This piece carries a bought laser can and lets it slide for focus in a fibre transceiver. The can's seating face is the datum, with distances in mm toward the fibre: its header, 5.6 in diameter, lies behind the face; its cap is 3.55 in diameter and 2.4 long, and a 1.5 ball lens ends 3.05 ahead. A steel ring with a 3.5 bore receives the other end. Nominally the ring's open end is 3.9 ahead and its inner floor 5.7 ahead, and the piece must travel 0.3 either way in it before being laser welded through the ring. The beam needs 2.0 clear, and the housing leaves 5.7 in diameter. Build 200,000 a year for 0 to 70 °C.

The can and the ring have different diameters, so the barrel is a stepped tube, turned from stainless steel 304 bar. One chucking, with the can's seat outward, keeps seat and spigot on one axis, and 304 suits the laser weld.

The can's end is 5.4 mm in diameter. It fits the housing's room and gives the header a seat 0.85 mm wide. The 3.7 mm bore clears the cap by 0.075 mm all round, and at 2.6 mm deep it leaves 0.2 mm before the cap. The lens reaches on into the 2.0 mm aperture.

The spigot is 3.46 mm in diameter, a close sliding fit in the ring, with a wall of 0.73 mm to weld into. It ends 5.3 mm ahead of the seat, 0.4 mm short of the ring's floor. The shoulder at 3.3 mm stands 0.6 mm from the ring's end. Both gaps exceed the 0.3 mm of travel.

The model, in FreeCAD:

```python
"""Laser barrel. z runs away from the fibre, and the can's seating face is at z = HEADER_AT."""

import FreeCAD as App
import Part
from FreeCAD import Vector

SPIGOT_D = 3.5
SPIGOT_PLAY = 0.04
APERTURE_D = 2.0
BARREL_AT, SHOULDER_AT, HEADER_AT, BARREL_D, BARREL_BORE, BARREL_DEPTH = 3.6, 5.6, 8.9, 5.4, 3.7, 2.6

spigot, floor = SPIGOT_D - SPIGOT_PLAY, HEADER_AT - BARREL_DEPTH

# Half section in the XZ plane, revolved about z
profile = Part.makePolygon([
    Vector(APERTURE_D / 2, 0, BARREL_AT),
    Vector(spigot / 2, 0, BARREL_AT),
    Vector(spigot / 2, 0, SHOULDER_AT),
    Vector(BARREL_D / 2, 0, SHOULDER_AT),
    Vector(BARREL_D / 2, 0, HEADER_AT),
    Vector(BARREL_BORE / 2, 0, HEADER_AT),
    Vector(BARREL_BORE / 2, 0, floor),
    Vector(APERTURE_D / 2, 0, floor),
    Vector(APERTURE_D / 2, 0, BARREL_AT),
])

result = Part.Face(profile).revolve(Vector(0, 0, 0), Vector(0, 0, 1), 360)
Part.show(result)
```
